Design the cover that closes a cast gear housing at one end of its camshaft and holds the bearing there.

Datum: shaft axis and the housing's machined outer face, plus outward. The housing bore is 104 mm, since the shaft goes in with its cam fitted. The wall round the bore is solid to 128 mm diameter and can take M6 threads 13 mm deep. On the outside, keep within 140 mm diameter.

The tapered roller bearing's outer ring is 52 mm across and lies from -13 to 0. It is preloaded by a shim of about 0.5 mm behind it. The shaft leaves through the cover at 20 mm diameter, at 45 rpm, with a 20 x 35 x 7 seal. Oil stands up to 16 mm below the axis. Allow 2 kN along the shaft. Yearly need: 10.

The cover places the bearing, so its spigot, bearing seat and seal bore must run true to each other. I turn all three in one chucking, from C45.

The spigot is 103.92 mm in the 104 bore and 16 mm long, enough to surround the whole bearing ring. The 52 mm seat ends in a shoulder at +0.5, where the shim goes. A 35 mm bore behind it takes the seal.

Oil could also creep round the spigot. A groove with a floor of 99.2 mm holds a 3 mm O-ring; the 2.4 mm left to the bore squeezes it by a fifth.

Four M6 screws sit on a 118 mm circle. Their threads then leave 4 mm of iron to the bore and 2 mm to the edge of the solid wall. At 2 kN each carries 500 N, or 25 MPa. The flange is 132 mm across and 14 thick.

The part in build123d (millimetres):

```python
"""Bearing cover."""

import math
from build123d import *

UP = (0, 0, 1)
BASED = (Align.CENTER, Align.CENTER, Align.MIN)


def polar(radius, angle):
    return radius * math.cos(math.radians(angle)), radius * math.sin(math.radians(angle))


def bolt_circle(diameter, count, start=0):
    return [polar(diameter / 2, start + 360 * k / count) for k in range(count)]


def at_z(z, points):
    return [(x, y, z) for x, y in points]


CLEARANCE = {3: 3.4, 4: 4.5, 5: 5.5, 6: 6.6, 8: 9, 10: 11, 12: 13.5, 16: 17.5}
LEAD_IN = 0.5
TAPER_D = 52
COVER_SPIGOT, COVER_D, COVER_T, COVER_SCREWS = 104, 132, 14, bolt_circle(118, 4, 45)
BEARING_SHIM = 0.5


def toward(point, way):
    return Plane(origin=point, z_dir=way).location


def rounds(points, way, diameter, length, mode=Mode.ADD):
    with Locations(*[toward(p, way) for p in points]):
        Cylinder(diameter / 2, length, align=BASED, mode=mode)


def holes(points, way, diameter, depth):
    rounds(points, way, diameter, depth, Mode.SUBTRACT)


def outline(points, plane=Plane.XY):
    """A polygon; a third number rounds that corner."""
    with BuildSketch() as sketch:
        with BuildLine():
            Polyline(*[p[:2] for p in points], close=True)
        make_face()
        for x, y, radius in (p for p in points if len(p) > 2):
            fillet(sketch.vertices().sort_by_distance((x, y, 0))[0], radius)
    return plane * sketch.sketch


def turned(profile, mode=Mode.ADD):
    """Revolves (diameter, z) points about Z."""
    revolve(outline([(d / 2, z, *radius) for d, z, *radius in profile], Plane.XZ), Axis.Z, mode=mode)


COVER_PROFILE = [(TAPER_D + 1, -16), (COVER_SPIGOT - 2, -16), (COVER_SPIGOT - 0.08, -14), (COVER_SPIGOT - 0.08, 0), (COVER_D, 0), (COVER_D, COVER_T - 1), (COVER_D - 2, COVER_T),
                 (36, COVER_T), (35, COVER_T - LEAD_IN), (35, BEARING_SHIM), (TAPER_D, BEARING_SHIM), (TAPER_D, -15.5)]
COVER_GROOVE = (99.2, (-10, -6))  # for the O-ring: its floor's diameter, and its sides

floor, (low, high) = COVER_GROOVE
with BuildPart() as part:
    turned(COVER_PROFILE)
    turned([(floor, low), (COVER_D, low), (COVER_D, high), (floor, high)], Mode.SUBTRACT)
    holes(at_z(0, COVER_SCREWS), UP, CLEARANCE[6], COVER_T)

result = part.part
```
